Three of these hold a brake's fixed plate 4.95 mm from the face of its electromagnet, and between the two they guide a 2.4 mm armature, slotted 3.85 mm wide to take them, that must slide 0.15 mm but not turn. They stand at 15.3 mm radius, 120° apart, on a magnet body 34.95 mm across whose coil pocket reaches 26.8 mm diameter, and clear a 26.4 mm friction disc; the plate is 1.9 mm thick and comes with M2 × 4 screws. Together they carry 77 N of spring force away from the magnet and 0.55 N m of brake torque, half of it at the armature and half at the plate, and 90,000 are needed a year.

The length sets the brake's air gap, so these are turned and then ground to 4.95 mm, matched to the armature and disc they serve. Stainless 303 turns freely and is close to non-magnetic, so the pillars do not lead flux past the gap.

The diameter is 3.7 mm. At 15.3 mm radius there is iron to stand on only beyond 13.4 mm, which allows 3.8 mm at most.

An M2 stud, 4 mm long, goes into the magnet body. Its first millimetre is necked to 1.5 mm, so the shoulder seats flat. Each pillar takes 6 N sideways at the armature and 6 N at the plate, about 38 N mm at its foot. If the neck bore that alone, with 26 N of pull, it would see about 130 MPa. The other end has an M2 thread 2.7 mm deep; the plate's screw reaches in 2.1 mm.

The part in CadQuery (millimetres):

```python
"""Brake spacer. A pillar with a stud for the yoke and a thread for the plate's screw. It is run in with a collet, and guides the armature.

z = 0 is the end at the plate; the face of the yoke, which is the magnet body, is at z = 4.95, and the stud points to +z."""

import cadquery as cq

LEAD_IN = 0.3
FLANGE_T = 5
STATOR_AT, STATOR_L = FLANGE_T, 29
HOUSING_AT, HOUSING_L = STATOR_AT + STATOR_L, 50
REAR_FACE = HOUSING_AT + HOUSING_L
REAR_WALL = 8
YOKE_L = 30
SPACER_D = 3.7
SPACER_THREAD = 2.7
STUD_L, STUD_NECK, STUD_NECK_L = 4, 1.5, 1  # each spacer is screwed into the yoke
ARMATURE_T = 2.4
LINING_T = 2.4
AIR_GAP = 0.15  # set to 0.15-0.17 by spacers ground to suit the armature and friction disc; the coil still frees 0.25
YOKE_AT = REAR_FACE - REAR_WALL - YOKE_L
ARMATURE_AT = YOKE_AT - AIR_GAP - ARMATURE_T
LINING_AT = ARMATURE_AT - LINING_T
SPACER_L = YOKE_AT - LINING_AT

spacer = (
    cq.Workplane("XY")
    .circle(SPACER_D / 2)
    .extrude(SPACER_L)
    .faces(">Z")
    .workplane()
    .circle(STUD_NECK / 2)
    .extrude(STUD_NECK_L)
    .faces(">Z")
    .workplane()
    .circle(1)
    .extrude(STUD_L - STUD_NECK_L)
    .faces(">Z")
    .edges()
    .chamfer(LEAD_IN)
    .faces("<Z")
    .workplane()
    .hole(2, SPACER_THREAD)
)

result = spacer
```
